Job: the pinion on a gearmotor that drives one side of a small tracked crawler, forwards and backwards. Two go into each machine, so 200 a year.

Measure from the motor's mounting face. The shaft is 6 mm across, 5.5 mm over its flat, and ends at 21 mm; the flat runs from 6 mm to the end. The motor's boss ends at 6 mm. The mating gear has 45 teeth of module 1, 20° pressure angle, and is 8 mm wide from 6.5 mm on. Its axis lies 35 mm away. A wall stands at 22 mm.

The motor gives 1 N m in normal running and 2.6 N m at most. The box is closed against dust and the gears are greased. Technicians must be able to take the pinion off with a hand tool.

A 35 mm centre distance and 45 teeth of module 1 leave 25 teeth for the pinion. Running force at the pitch circle is 1/0.0125 = 80 N, which puts about 375 MPa on the flanks. Greased C45 can take that unhardened. At 2.6 N m the force is 208 N, and tooth bending about 208/(8 × 1 × 0.34) = 76 MPa.

The blank is turned, broached and hobbed, then blackened. The teeth are 8 mm wide, and a hub 16 mm across and 7 mm long follows. The hub is smaller than the 22.5 mm root circle, so the hob runs out freely. In all it is 15 mm long and ends 0.5 mm before the wall.

The drive reverses, so a D-shaped bore with 0.02 mm of play carries the torque. An M4 set screw through the hub bears on the flat; it takes up the play and stops the pinion from sliding.

The part in build123d (millimetres):

```python
"""Motor gear. Its D-shaped bore carries the torque; the set screw takes up the play and holds it along the shaft.

z = 0 is the toothed end, 6.5 mm from the motor's mounting face, and z points away from the motor."""

import math
from build123d import *

MODULE = 1
PINION_TEETH = 25
GEAR_W = 8
BACKLASH = 0.1
MOTOR_SHAFT = 6
MOTOR_FLAT = 5.5
PINION_HUB_D = 16
PINION_HUB_L = 7
SLIP = 0.02


def polar(r, degrees):
    return r * math.cos(math.radians(degrees)), r * math.sin(math.radians(degrees))


def broken(points):
    """The corners of an outline; a third number chamfers that corner."""
    out = []
    for before, point, after in zip([points[-1], *points], points, [*points[1:], points[0]]):
        if len(point) == 2:
            out.append(tuple(point))
            continue
        for other in (before, after):
            share = point[2] / math.dist(point[:2], other[:2])
            out.append((point[0] + (other[0] - point[0]) * share, point[1] + (other[1] - point[1]) * share))
    return out


def half_section(*points):
    """The sketch of a turned piece, as (radius, z) or (radius, z, chamfer)."""
    with BuildSketch(Plane.XZ) as section:
        Polygon(*broken(points), align=None)
    return section.sketch


def drill(at, along, d, depth, point=True):
    """A drilled hole from a face, with the drill's point."""
    with BuildPart(mode=Mode.PRIVATE) as hole:
        revolve(half_section((0, -1), (d / 2, -1), (d / 2, depth), (0, depth + 0.3 * d * point)), Axis.Z)
    return Plane(at, z_dir=along) * hole.part


def gear_outline(teeth):
    """Involute teeth at 20 degrees, the first one on +x."""
    pitch, tip, root = (MODULE * (teeth / 2 + height) for height in (0, 1, -1.25))
    base = pitch * math.cos(math.radians(20))
    involute = lambda r: math.tan(math.acos(base / r)) - math.acos(base / r)
    half = lambda r: math.degrees((math.pi * MODULE / 2 - BACKLASH) / 2 / pitch + involute(pitch) - involute(max(r, base)))
    with BuildSketch(mode=Mode.PRIVATE) as outline:
        with BuildLine():
            for k in range(teeth):
                mid = 360 * k / teeth
                for side in (-1, 1):
                    ThreePointArc(*[polar(r, mid + side * half(r)) for r in (max(root, base), pitch, tip)])
                    if root < base:
                        Line(*[polar(r, mid + side * half(r)) for r in (root, base)])
                ThreePointArc(*[polar(tip, mid + side * half(tip)) for side in (-1, 0, 1)])
                Line(polar(root, mid + half(root)), polar(root, mid + 360 / teeth - half(root)))
        make_face()
    return outline.sketch


SET_SCREW_Z, BORE_FLAT = GEAR_W + PINION_HUB_L / 2, MOTOR_FLAT - MOTOR_SHAFT / 2 + SLIP

top = GEAR_W + PINION_HUB_L
with BuildPart() as gear:
    extrude(gear_outline(PINION_TEETH), GEAR_W)
    revolve(half_section((0, 0), (PINION_HUB_D / 2, 0), (PINION_HUB_D / 2, top, 0.5), (0, top)), Axis.Z)
    with BuildSketch():
        Circle((MOTOR_SHAFT + SLIP) / 2)
        split(bisect_by=Plane.YZ.offset(BORE_FLAT), keep=Keep.BOTTOM)
    extrude(amount=top, mode=Mode.SUBTRACT)
    revolve(half_section((0, 0), (MOTOR_SHAFT / 2 + 0.4, 0), (0, MOTOR_SHAFT / 2 + 0.4)), Axis.Z, mode=Mode.SUBTRACT)
    add(drill((PINION_HUB_D / 2, 0, SET_SCREW_Z), (-1, 0, 0), 4, PINION_HUB_D / 2, point=False), mode=Mode.SUBTRACT)

result = gear.part
```
